We need 300 covers a year for the opening through which a spindle's sensors are adjusted. The cover lies in a pocket in a round housing of 74.7 mm outside radius: the pocket is 69.6 mm long, spans 65 degrees, has 3 mm corners and a floor at 71.2 mm radius, on which a foam gasket is squeezed to 1 mm. Four M3 threads lie 4.8 and 64.8 mm from the pocket's front end, 29 degrees to each side of its middle; nothing may stand out beyond 75 mm radius, and the housing is kept at 0.1 bar inside against coolant mist outside.

The pocket is 3.5 mm deep and the gasket takes 1 mm, so a 2.5 mm sheet ends flush with the housing. I laser-cut it from 5052, which rolls well, and roll it to 74.7 mm outside radius. No tool is needed.

It is 69 mm long, with 0.3 mm free at each end. Its sides span the pocket's full 65 degrees with no play, so the blank must be cut to the minus side. The corners have the pocket's 3 mm radius.

The four screws are countersunk, 6.8 mm across, so their heads end flush to within 0.05 mm. The load is small: 0.1 bar on an opening of about 52 x 61 mm is 32 N, or 8 N a screw. The thickness serves the countersinks and an even squeeze on the foam.

CAD program (CadQuery, mm):

```python
"""Hatch."""

import math

import cadquery as cq

CAP = {2.5: (4.5, 2, 2.9, 5), 3: (5.5, 2.5, 3.4, 6), 4: (7, 3, 4.5, 7.5),  # ISO 4762: head, key, hole, counterbore
       5: (8.5, 4, 5.5, 9.5), 6: (10, 5, 6.6, 10.5), 8: (13, 6, 9, 14.5)}
RELIEF_D = 149.4
HATCH_ANGLE = 90
HATCH_HALF = 32.5
HATCH_L = 69
HATCH_R = 3
HATCH_SCREW_HALF, HATCH_SCREW_IN, HATCH_SINK = 29, 4.5, 6.8
HATCH_T = 2.5


def hatch_shell(deep, thick, gap=0, half=HATCH_HALF):
    """The hatch's outline, longer by a gap at each end, as a piece of a tube whose bore lies so deep in the rear housing."""
    return (
        cq.Workplane("XZ")
        .moveTo(RELIEF_D / 2 - deep, -gap)
        .rect(thick, HATCH_L + 2 * gap, centered=False)
        .revolve(2 * half, (0, 0, 0), (0, 1, 0))
        .rotate((0, 0, 0), (0, 0, 1), HATCH_ANGLE - half)
        .edges("%LINE and (not |Z)")
        .fillet(HATCH_R)
    )


hatch = hatch_shell(HATCH_T, HATCH_T)
for angle in (HATCH_ANGLE - HATCH_SCREW_HALF, HATCH_ANGLE + HATCH_SCREW_HALF):
    out = cq.Vector(math.cos(math.radians(angle)), math.sin(math.radians(angle)), 0)
    hatch = (
        hatch.copyWorkplane(cq.Workplane(cq.Plane(out * (RELIEF_D / 2), (0, 0, 1), out)))
        .pushPoints([(HATCH_SCREW_IN, 0), (HATCH_L - HATCH_SCREW_IN, 0)])
        .cskHole(CAP[3][2], HATCH_SINK, 90, depth=2 * HATCH_T)
    )

result = hatch
```
